When someone pushes a motor-driven display, a small belt pulley must slip on the gearmotor's shaft at 3 N m. This part sits on the shaft and carries the slipping stack. Heights start at its lower end.

- Shaft: 10 mm, with a flat 4 mm from its axis; its tip reaches 27 mm.
- Pulley: 14 mm bore, 16 mm wide, lower face at 13.5 mm, free to turn.
- Friction linings: 23 x 14.2 x 1 mm, one on each side of the pulley.
- On top: a 3 mm pressure plate, which must turn with this part yet slide along it. Then three disc springs, 8.2 mm bore and 2.85 mm high together, and an M8 locking nut 9.2 mm high.
- The springs press with 476 N.
- The belt's back runs at 31 mm diameter and needs a guide on its lower side.
- 300 a year; dry, indoors.

The stack is threaded on from one end, so the hub is a stepped bar that gets thinner above its rim. It is turned from free-cutting steel, which suits its thread and reamed bore, and blackened.

At the bottom a 22 mm boss gives two M4 set screws 6 mm of thread each. One bears on the shaft's flat, the other at 90 degrees to it. Above it a rim, 34 mm across and 2 mm thick, backs the lower lining and guides the belt.

The pulley turns on a 13.95 mm journal, with 0.05 mm of play. The bore is 29 mm deep and clears the shaft's tip by 2 mm. Above its end, two flats 12 mm apart drive the pressure plate and let it slide.

The M8 stem is 15 mm long. Springs and nut end at 45.6 mm, inside the hub's 48 mm. The springs pull on it with 476 / 36.6 mm² = 13 MPa.

CAD program (FreeCAD, mm):

```python
"""Clutch hub."""

import FreeCAD as App
import Part
from FreeCAD import Vector

THICK = 3
LEAD_IN = 0.5
SMALL_HUB_D, SMALL_HUB_L, RIM_D, RIM_T, GRUB_H = 22, 10.5, 34, 2, 6
HUB_BORE_L = 29
JOURNAL_D = 13.95
JOURNAL_FLATS = 12
STEM_D = 8
STEM_L = 15
SMALL_FACE_W = 16
LINING_T = 1
SMALL_TEETH_H = SMALL_HUB_L + RIM_T + LINING_T  # heights on the hub
PULLEY_FLANGE_H = SMALL_TEETH_H + SMALL_FACE_W + LINING_T
CONES_H = PULLEY_FLANGE_H + THICK
FLATS_H, STEM_H = PULLEY_FLANGE_H - 0.5, CONES_H - 0.5
CLUTCH_HUB_L = STEM_H + STEM_L
SHAFT_D = 10
SMALL_HUB = [(SMALL_HUB_D - 1, 0), (SMALL_HUB_D, LEAD_IN), (SMALL_HUB_D, SMALL_HUB_L), (RIM_D, SMALL_HUB_L)]
HUB_JOURNAL = [(RIM_D, SMALL_HUB_L + RIM_T), (JOURNAL_D, SMALL_HUB_L + RIM_T), (JOURNAL_D, STEM_H - LEAD_IN), (JOURNAL_D - 1, STEM_H),
               (STEM_D, STEM_H), (STEM_D, CLUTCH_HUB_L - 1), (STEM_D - 2, CLUTCH_HUB_L)]
HUB_BORE = [(SHAFT_D, HUB_BORE_L), (SHAFT_D, LEAD_IN), (SHAFT_D + 1, 0)]


def half_section(outline):
    points = [Vector(d / 2, 0, h) for d, h in outline]
    return Part.Face(Part.makePolygon(points + points[:1]))


section = half_section(SMALL_HUB + HUB_JOURNAL + [(0, CLUTCH_HUB_L), (0, HUB_BORE_L)] + HUB_BORE)
hub = section.revolve(Vector(0, 0, 0), Vector(0, 0, 1), 360)

for x in (JOURNAL_FLATS / 2, -JOURNAL_FLATS / 2 - JOURNAL_D):
    hub = hub.cut(Part.makeBox(JOURNAL_D, JOURNAL_D, STEM_H - FLATS_H, Vector(x, -JOURNAL_D / 2, FLATS_H)))

for direction in (Vector(1, 0, 0), Vector(0, 1, 0)):
    hub = hub.cut(Part.makeCylinder(4 / 2, SMALL_HUB_D, Vector(0, 0, GRUB_H), direction))  # M4

result = hub
Part.show(result)
```
